We need the body of a flat, hand-operated three-jaw chuck for pipe, 300 a year. Heights are from the table's face.

- Table: three M10 threads on a 286 mm circle, midway between the jaws.
- A retaining ring lies on the table; its seat for your part is at 6 mm. Three M6 screws come up through it and reach 8 mm into your part, on the same 286 mm circle, 30° anticlockwise of each jaw seen from above.
- Scroll: a ring with 308 mm bore and 410 mm outside diameter that turns on your part. Its spiral's top is at 40.2 mm. Its hand levers sweep out to 308 mm radius, up to 14.7 mm high.
- Jaws: 28 mm wide, 115 mm long, 120° apart, with side grooves 4 mm deep from 46 to 53 mm and teeth down to 36 mm. Their inner ends travel from 165 to 75 mm radius.

Each jaw presses with 1.5 kN, at worst 112 mm above the table. Spatter and dust are constant.

At the top of a jaw, 1.5 kN acts 74 mm above the middle of the teeth, where the scroll pushes back. The grooves keep the jaw from tipping, which is 111 N m for each guide. The body must resist this and still be thin. Grey iron suits it: steel jaws slide on it without seizing, and casting saves cutting a 540 mm ring with a deep recess from solid.

The hub, 260 mm inside and just under 308 mm outside, carries the scroll and takes both the M10 bolts and the ring's M6 screws. Round it a 414 mm recess houses the scroll. Its roof is 16.6 mm thick.

The outer rim starts at 26 mm, so the levers pass 11 mm below it. Along each jaw a raised guide, 80 mm wide and 6 mm high, stiffens the roof where the slot cuts it. The slots are milled 28.1 mm wide, with tongues 3.8 mm deep that enter the jaws' grooves.

The part in FreeCAD (millimetres):

```python
"""Chuck body."""

import FreeCAD as App
import Part
from FreeCAD import Vector
from math import cos, hypot, radians, sin

EDGE_BREAK = 0.5
PITCH = {3: 0.5, 4: 0.7, 5: 0.8, 6: 1, 8: 1.25, 10: 1.5, 12: 1.75}
TAP_DRILL = {4: 3.3, 5: 4.2, 6: 5, 8: 6.8, 10: 8.5, 12: 10.2}
CLEAR = {3: 3.4, 4: 4.5, 5: 5.5, 6: 6.6, 8: 9, 10: 11, 12: 13.5}
COUNTERBORE = {8: 14.5, 10: 17.5}
CHUCK_D, CHUCK_BORE, CHUCK_BOTTOM, CHUCK_TOP, CHUCK_HUB_D, CHUCK_FOOT = 540, 260, 26, 57, 308, 6
GUIDE_WIDTH, GUIDE_HEIGHT = 80, 6
JAW_WAYS, CHUCK_BOLT_WAYS, RETAINER_SCREW_WAYS = (0, 120, 240), (60, 180, 300), (30, 150, 270)
CHUCK_PCD, CHUCK_BOLT_SINK = 286, 17
SCROLL_D = 410
TOOTH_Z = 36
TOOTH_HEIGHT = 4.5
RECESS_TOP = TOOTH_Z + TOOTH_HEIGHT - 0.1
SLOT_FLOOR = TOOTH_Z - 0.5
JAW_WIDTH = 28
TONGUE_Z, TONGUE_T, TONGUE_DEPTH, JAW_PLAY = 46, 7, 4, 0.1
ORIGIN, X, Y, Z = Vector(0, 0, 0), Vector(1, 0, 0), Vector(0, 1, 0), Vector(0, 0, 1)


def polar(r, angle):
    return r * cos(radians(angle)), r * sin(radians(angle))


def ring_of(pcd, ways):
    return [polar(pcd / 2, way) for way in ways]


def chamfered(outline):
    """The corners of an outline; a third number at a corner is its chamfer."""
    corners = []
    for k, (x, y, *size) in enumerate(outline):
        for nx, ny, *_ in (outline[k - 1], outline[(k + 1) % len(outline)]) if size else ():
            share = size[0] / hypot(nx - x, ny - y)
            corners.append((x + (nx - x) * share, y + (ny - y) * share))
        corners += [] if size else [(x, y)]
    return corners


def profile(outline, across=X):
    """An upright face through the corners of an outline; along X they are radius and height."""
    points = [Vector(across.x * a, across.y * a, z) for a, z in chamfered(outline)]
    return Part.Face(Part.makePolygon(points + points[:1]))


def bore(d, depth):
    return Part.makeCylinder(d / 2, depth, Vector(0, 0, -depth))


def tapped(d, depth):
    """A blind thread, drilled three pitches deeper."""
    return bore(d, depth).fuse(bore(TAP_DRILL[d], depth + 3 * PITCH[d]))


def seated(d, depth, lead=0.5):
    """A bore with a lead-in."""
    return bore(d, depth).fuse(Part.makeCone(d / 2, d / 2 + lead, lead, Vector(0, 0, -lead)))


def at_height(z, points, hole):
    return [hole.translated(Vector(x, y, z)) for x, y in points]


def from_below(z, points, hole):
    return at_height(z, points, hole.rotated(ORIGIN, X, 180))


CHUCK_BOLTS, RETAINER_SCREWS = ring_of(CHUCK_PCD, CHUCK_BOLT_WAYS), ring_of(CHUCK_PCD, RETAINER_SCREW_WAYS)
RECESS_D, GUIDE_TOP, RETAINER_THREAD = SCROLL_D + 4, CHUCK_TOP + GUIDE_HEIGHT, 12
CHUCK_HUB_R = CHUCK_HUB_D / 2 - 0.12  # running fit in the scroll


def guide_section():
    half = GUIDE_WIDTH / 2
    side = [(half + GUIDE_HEIGHT + EDGE_BREAK, CHUCK_TOP - EDGE_BREAK), (half, GUIDE_TOP)]
    return profile(side + [(-y, z) for y, z in side[::-1]], Y)


def slot_section():
    wide, narrow = (JAW_WIDTH + JAW_PLAY) / 2, (JAW_WIDTH + JAW_PLAY) / 2 - TONGUE_DEPTH + 0.2
    low, high = TONGUE_Z + JAW_PLAY / 2, TONGUE_Z + TONGUE_T - JAW_PLAY / 2
    side = [(wide, SLOT_FLOOR), (wide, low), (narrow, low), (narrow, high, EDGE_BREAK), (wide, high), (wide, GUIDE_TOP - EDGE_BREAK), (wide + EDGE_BREAK, GUIDE_TOP)]
    return profile(side + [(-y, *rest) for y, *rest in side[::-1]], Y)


outline = [(CHUCK_BORE / 2, CHUCK_FOOT, EDGE_BREAK), (CHUCK_HUB_R, CHUCK_FOOT, 0.8), (CHUCK_HUB_R, RECESS_TOP), (RECESS_D / 2, RECESS_TOP), (RECESS_D / 2, CHUCK_BOTTOM, EDGE_BREAK),
           (CHUCK_D / 2, CHUCK_BOTTOM, 1), (CHUCK_D / 2, CHUCK_TOP, EDGE_BREAK), (CHUCK_BORE / 2, CHUCK_TOP, EDGE_BREAK)]

# the half turn keeps the seams of the ring clear of the guide
ring = Part.makeCylinder(CHUCK_D / 2, 2 * GUIDE_TOP).cut(Part.makeCylinder(CHUCK_BORE / 2, 2 * GUIDE_TOP))
ring = ring.rotated(ORIGIN, Z, 180)
guide = guide_section().extrude(X * CHUCK_D).common(ring).Solids[0]
guide = guide.makeChamfer(EDGE_BREAK, [edge for edge in guide.Edges
                                       if not isinstance(edge.Curve, Part.Line) and edge.CenterOfMass.z > CHUCK_TOP])

slot = slot_section().extrude(X * CHUCK_D)

body = profile(outline).revolve(ORIGIN, Z, 360)
body = body.fuse([guide.rotated(ORIGIN, Z, way) for way in JAW_WAYS])
body = body.cut([slot.rotated(ORIGIN, Z, way) for way in JAW_WAYS])

bolt_hole = seated(COUNTERBORE[10], CHUCK_BOLT_SINK, EDGE_BREAK).fuse(bore(CLEAR[10], CHUCK_TOP))
body = body.cut(at_height(CHUCK_TOP, CHUCK_BOLTS, bolt_hole))
body = body.cut(from_below(CHUCK_FOOT, RETAINER_SCREWS, tapped(6, RETAINER_THREAD)))

result = body
Part.show(result)
```
